- Purpose: carry a reflective code disc on the tail of a small robot joint's motor shaft, behind its brake.
- Datum: the shaft's end face. "Ahead" is towards the motor.
- Shaft: 11.94 mm outside, 9.7 bore. A separate 8.94 mm tube runs on through it and turns at another speed.
- Brake: the fixed body ends 0.6 ahead of the datum and has a 16 mm opening. Inside it, the brake's own hub ends 3.7 ahead.
- Code disc: 18 bore, 26.5 outside, 0.5 thick, with its reading face 2.4 behind the datum.
- On the tube sits a magnet ring with its carrier, 15.5 across, starting 1.0 behind the datum.
- 3,000 rpm, light load, dry.
- 4,500 a year.

The disc must sit behind the brake while the only shaft to hold is inside the brake's opening. So the hub is a sleeve with a flange: 15 mm outside, which leaves 0.5 mm in the 16 mm opening, widening to 25.5 mm once it is 0.4 mm clear of the brake's rear face.

It is turned from 7075-T6 bar. The sleeve's 12 mm bore takes 3.5 mm of shaft and is bonded, since there is no room for a screw. An inner lip, 0.6 mm thick, stops on the shaft's end and so sets the disc's height. Its 10 mm bore clears the tube by 0.5 mm.

A 17.96 mm spigot centres the disc against the flange. Inside it a 16.4 mm recess leaves 0.45 mm round the magnet ring and 0.4 mm ahead of its carrier.

CAD program (CadQuery, mm):

```python
"""Motor encoder hub. z = 0 is the sleeve's front end and +z points to the motor; the shaft's end face, the datum, is at z = -3.5."""

import cadquery as cq

SLIP = 0.04
SHAFT_BORE = 9.7
TAIL_D = 12
HUB_SLEEVE = 3.3
HUB_SLEEVE_D = 15
HUB_DISC = 0.8
MOTOR_RING, OUTPUT_RING = (18, 26.5, 0.5), (10.6, 15.5, 3)
HUB_FLOOR = -HUB_SLEEVE - HUB_DISC
SHAFT_END = HUB_FLOOR + 0.6
DISC_SEAT = HUB_FLOOR - 1.3
DISC_FACE = DISC_SEAT - MOTOR_RING[2]


def stepped(start, outside, inside):
    """Round piece with a stepped bore. Each step is (diameter, the z at which it ends)."""
    def side(steps):
        levels = [start] + [z for _, z in steps]
        return [(d / 2, z) for (d, _), pair in zip(steps, zip(levels, levels[1:])) for z in pair]

    return (
        cq.Workplane("XZ")
        .polyline(side(outside) + side(inside)[::-1])
        .close()
        .revolve(360, (0, 0), (0, 1))
    )


def make_motor_encoder_hub():
    hub = stepped(0, [(HUB_SLEEVE_D, -HUB_SLEEVE), (MOTOR_RING[1] - 1, DISC_SEAT), (MOTOR_RING[0] - SLIP, DISC_FACE)],
                  [(TAIL_D, SHAFT_END), (SHAFT_BORE + 0.3, HUB_FLOOR), (OUTPUT_RING[1] + 0.9, DISC_FACE)])
    return (
        hub
        # both end faces
        .faces(">Z or <Z").edges().chamfer(0.2)
        # rim of the disc
        .edges(cq.selectors.RadiusNthSelector(-1)).chamfer(0.2)
        # screw-side and shaft-side edges of the narrowest bore
        .edges(cq.selectors.RadiusNthSelector(0)).chamfer(0.2)
    )


result = make_motor_encoder_hub()
```
